Please design the side wall of the robot's flameproof hull; we need 200 a year. Datum: x rearward, z above ground.

It closes the end of an 8 mm folded floor sheet with 12 mm inside radii. The sheet's inside line runs through (−567, 328), (−567, 250), (−465, 128), (560, 128), (617, 180) and (617, 328). A 12 mm top plate lies at z = 328.

Stiffeners, 20 mm thick, are welded on at x = −321, −205 and −89 inside, and at 50, 185, 320 and 390 outside.

At (495, 238) a drive cartridge with an 80 mm spigot enters from outside and centres in the reducer inside. Six M10 screws on a 128 mm circle clamp both against the wall, and both joints must stop a flame.

The hull is tested at 12 bar. It works in mud and spray.

The wall has to hold 12 bar, close the floor sheet and give two flame joints. I cut it by laser from S355, 8 mm thick.

The largest bay without a stiffener is the last one, about 217 × 200 mm. As a clamped plate it sees 0.34 × 1.2 × 200² / 8² = 255 MPa, against a yield of 355. The drive hole lies in this bay, but cartridge and reducer are clamped round it. The pressure test must confirm it.

The outline follows the floor's outer surface, 8 mm outside the given line, so the plate covers the sheet's ends and leaves an inside corner for the weld. Its lower corners have a 20 mm radius, which is the fold's 12 mm plus the sheet. The upper edge is straight at 328 for the top plate.

The drive hole is 80.3 mm, so the spigot passes with play and only the reducer centres it. The six screw holes are 11 mm. Both faces are ground flat before welding, as they are flame faces there, and stay unpainted under the joints.

The part in CadQuery (millimetres):

```python
"""Hull side, drawn flat: x runs rearward, y is the height above ground (the brief's z), and z runs through the plate."""

import cadquery as cq

CLEAR = {3: 3.4, 4: 4.5, 5: 5.5, 6: 6.6, 8: 9, 10: 11, 12: 13.5, 16: 18}
SPROCKET = (495, 238)
HULL_T, HULL_TOP, TOP_T, FLOOR_Z, BOW_X, STERN_X = 8, 340, 12, 128, -567, 617
WALL_TOP = HULL_TOP - TOP_T
HULL_LINE = [(BOW_X, WALL_TOP), (BOW_X, 250), (-465, FLOOR_Z), (560, FLOOR_Z), (STERN_X, 180), (STERN_X, WALL_TOP)]
HULL_FLOOR_R = 12
CARTRIDGE_SPIGOT = 80
CARTRIDGE_PCD = 128

above_wall = cq.Workplane("XY", origin=(0, WALL_TOP, 0)).box(2000, 100, HULL_T, centered=(True, False, False))

side = (
    cq.Workplane("XY")
    .polyline(HULL_LINE)
    .close()
    .offset2D(HULL_T, "intersection")
    .extrude(HULL_T)
    .cut(above_wall)
    .edges("|Z and (not >Y)")
    .fillet(HULL_FLOOR_R + HULL_T)
)
side = (
    side.faces(">Z")
    .workplane(origin=(*SPROCKET, HULL_T))
    .hole(CARTRIDGE_SPIGOT + 0.3)
    .polarArray(CARTRIDGE_PCD / 2, 0, 360, 6)
    .hole(CLEAR[10])
)

result = side
```
